Along the lower left side of a floor cart, a rail must back the removable sheet covers. Heights are from the floor, lengths forward from the cart's middle.

1. It hangs from four posts, 40 deep and 60 long, centred at 335, 1,060, 1,810 and 1,948. Their feet are at 240.
2. The covers' inner face is flush with the posts' outer face. M8 screws enter at height 140, in line with each post (the last one for the front skirt), into blind rivet nuts: body 11, length 13.5, grip 3 to 5.5.
3. The holes in the covers are 10. Welding may shift the rail by 3.
4. A control recess reaches forward to 305. The front skirt's inner face is at 1,984.
5. A cross rail 40 wide butts against its inner side at 1,964.
6. Load: a 17 kg cover, and a person's push of 500 N between posts.

Needed: 40 a year.

Stock box section, 120 x 40 x 4 in S235, suits every neighbour. At 40 deep it is flush with the posts on both sides. At 120 high it runs from the posts' feet at 240 down to 120, so the screws at 140 still meet a flat wall. The 4 mm wall lies within the rivet nuts' grip, and the hollow has room for their 13.5 length.

The push is no problem: 500 N in the middle of a 750 span gives about 6 MPa.

The rail is sawn to 1,673, from the recess to the outer end of the last post, which leaves 6 to the skirt. Its four 11 mm holes go through the outer wall only. They are drilled after welding, spotted through covers and skirt, because a 10 mm hole round an M8 screw cannot absorb a shift of 3.

The part in CadQuery (millimetres):

```python
"""Front rail. Its origin is the middle of the section at the recess, 305 ahead of the cart's middle and 180 above the floor; x points outward, y to the rear, z up."""

import cadquery as cq

RECESS = 305
SCREW_Z = (140, 430)
POST_Y = (335, 1060, 1810, 1948)
POST_W = 60
TUBE_D = 40
TUBE_T = 4
TUBE_R = 6
RAIL_H = 120
RAIL_TOP = 240
RAIL_Z = RAIL_TOP - RAIL_H / 2
SIDE_RAIL_L = 2 * POST_Y[-1] + POST_W
LEFT_RAIL_L = SIDE_RAIL_L / 2 - RECESS
RIVET_D = 11


def rounded_bar(w, h, r, length):
    return cq.Workplane("XZ").rect(w, h).extrude(length).edges("|Y").fillet(r)


def tube(w, h, wall, r, length):
    return rounded_bar(w, h, r, length).cut(
        rounded_bar(w - 2 * wall, h - 2 * wall, r - wall, length)
    )


rail = (
    tube(TUBE_D, RAIL_H, TUBE_T, TUBE_R, LEFT_RAIL_L)
    .copyWorkplane(cq.Workplane("YZ", origin=(TUBE_D / 2, 0, 0)))
    .pushPoints([(RECESS - y, SCREW_Z[0] - RAIL_Z) for y in POST_Y])
    .hole(RIVET_D, 2 * TUBE_T)
)

result = rail
```
